Two links of a robot arm meet face to face at round flanges. A pair of these parts closes round the joint and holds it shut.

- Each flange has a rim of Ø129, 2.5 mm thick at its edge. Its back slopes away at 15° down to a neck of Ø120. One of the two flanges is cast, and has a radius of 1.25 mm where its back meets the neck.
- The necks are free for 6.5 mm on each side of the mating plane.
- A rubber band is stretched over the closed pair and needs a round seat of Ø148.4; nothing may stand out of it.
- The joint bends with up to 330 Nm. Dowels in the flanges take the torsion.
- Fitters reach it only from outside, with a hexagon key.
- The yearly need is 24,000 single parts.

Bending tries to open the flanges, so the clamp has to press them together all round. A groove with 15° flanks does that: when two screws draw the halves together, it wedges both rims inward. With 4 kN in each M4 screw and a friction of 0.15, the wedge gives up to π × 4 / tan 23.5° = 29 kN along the axis.

The groove clears rim and neck by 0.7 mm on the radius, so that only its flanks touch. The radius on the cast flange runs out on its back at Ø121.9. A sharp inner edge of the groove, at Ø121.4, would bite 0.02 mm into that radius, and deeper as the halves close. So both inner edges are rounded with 1.5 mm: the groove's flanks begin at Ø123.6, and even with the halves fully closed, 0.5 mm further in, they stay outside the radius. A gap of 1 mm between the halves leaves travel for tightening.

Both halves are the same piece: a clearance hole at one end, a thread at the other. The screw heads sink into notches 8 mm wide, under the band. At the screw seat the notch leaves only about 0.2 mm to the groove's floor, which carries no load.

The half ring is forged in 7075, so no full disc is cut away, then turned in pairs and drilled. It is 12 mm wide.

The part in FreeCAD (millimetres):

```python
"""Large clamp half. Two of these, drawn together by two screws, wedge the flanges of a seam against each other."""

import math
import FreeCAD as App
import Part
from FreeCAD import Vector

PITCH = {2: 0.4, 3: 0.5, 4: 0.7, 5: 0.8, 6: 1, 8: 1.25}
CLEARANCE = {2: 2.4, 3: 3.4, 4: 4.5, 5: 5.5, 6: 6.6}
EDGE = 0.3
BAND_T, BAND_PROUD = 1.5, 0.2
VEE_ANGLE, VEE_TIP, VEE_PLAY = 15, 2.5, 0.7  # flanges under the split clamps
VEE_ROUND = 1.5  # on the groove's inner edges: clears the radius of 1.25 at the cast flange's neck
CLAMP_GAP, CLAMP_SEAT, CLAMP_NOTCH, CLAMP_SCREW = 1, 7, 8, (4, 16)

d, band = 151, 13
neck_r, vee_r, clamp_screw_r = 60, 64.5, 69
r = d / 2
under_band = r + BAND_PROUD - BAND_T

X, Y, Z = Vector(1, 0, 0), Vector(0, 1, 0), Vector(0, 0, 1)


def tan(degrees):
    return math.tan(math.radians(degrees))


def ends(corners, lead, side=1):
    """A wall, listed upward, with a chamfer at both ends; side is -1 for a bore."""
    (r0, z0), *between, (r1, z1) = corners
    return [(r0 - side * lead, z0), (r0, z0 + lead), *between, (r1, z1 - lead), (r1 - side * lead, z1)]


def drilled(shape, d, depth, start):
    """Hole along +Y from the start point, flat at the bottom."""
    return shape.cut(Part.makeCylinder(d / 2, depth, start, Y))


def tapped(shape, d, depth, start):
    """Blind thread, drilled three pitches deeper."""
    shape = drilled(shape, d, depth, start)
    return drilled(shape, d - PITCH[d], depth + 3 * PITCH[d], start)


half, inner, bottom = band / 2 - 0.5, neck_r + VEE_PLAY, vee_r + VEE_PLAY
mouth, floor = (VEE_TIP + (vee_r - radius) * tan(VEE_ANGLE) for radius in (inner, bottom))

outside = ends([(under_band, -half), (under_band, half)], EDGE)
inside = ends([(inner, -half), (inner, -mouth), (bottom, -floor), (bottom, floor), (inner, mouth), (inner, half)], EDGE, -1)
points = [Vector(x, 0, z) for x, z in outside + inside[::-1]]
clamp = Part.Face(Part.makePolygon(points + points[:1])).revolve(Vector(0, 0, 0), Z, 360)

groove_edges = [e for e in clamp.Edges if abs(abs(e.CenterOfMass.z) - mouth) < 1e-3]
clamp = clamp.makeFillet(VEE_ROUND, groove_edges)

clamp = clamp.common(Part.makeBox(2 * r, r, band, Vector(-r, CLAMP_GAP / 2, -band / 2)))

clamp = drilled(clamp, CLEARANCE[CLAMP_SCREW[0]], CLAMP_SEAT, Vector(clamp_screw_r, 0, 0))

# room for the screw's head
seat = Vector(clamp_screw_r, CLAMP_SEAT, 0)
side = Z * (CLAMP_NOTCH / 2)
out = X * CLAMP_NOTCH
arc = Part.Arc(seat - side, seat - X * (CLAMP_NOTCH / 2), seat + side).toShape()
sides = Part.makePolygon([seat + side, seat + side + out, seat - side + out, seat - side])
notch = Part.Face(Part.Wire([arc] + sides.Edges)).extrude(Y * r)
clamp = clamp.cut(notch)

clamp = tapped(clamp, CLAMP_SCREW[0], CLAMP_SCREW[1] - CLAMP_SEAT + 1, Vector(-clamp_screw_r, CLAMP_GAP / 2, 0))

result = clamp
Part.show(result)
```
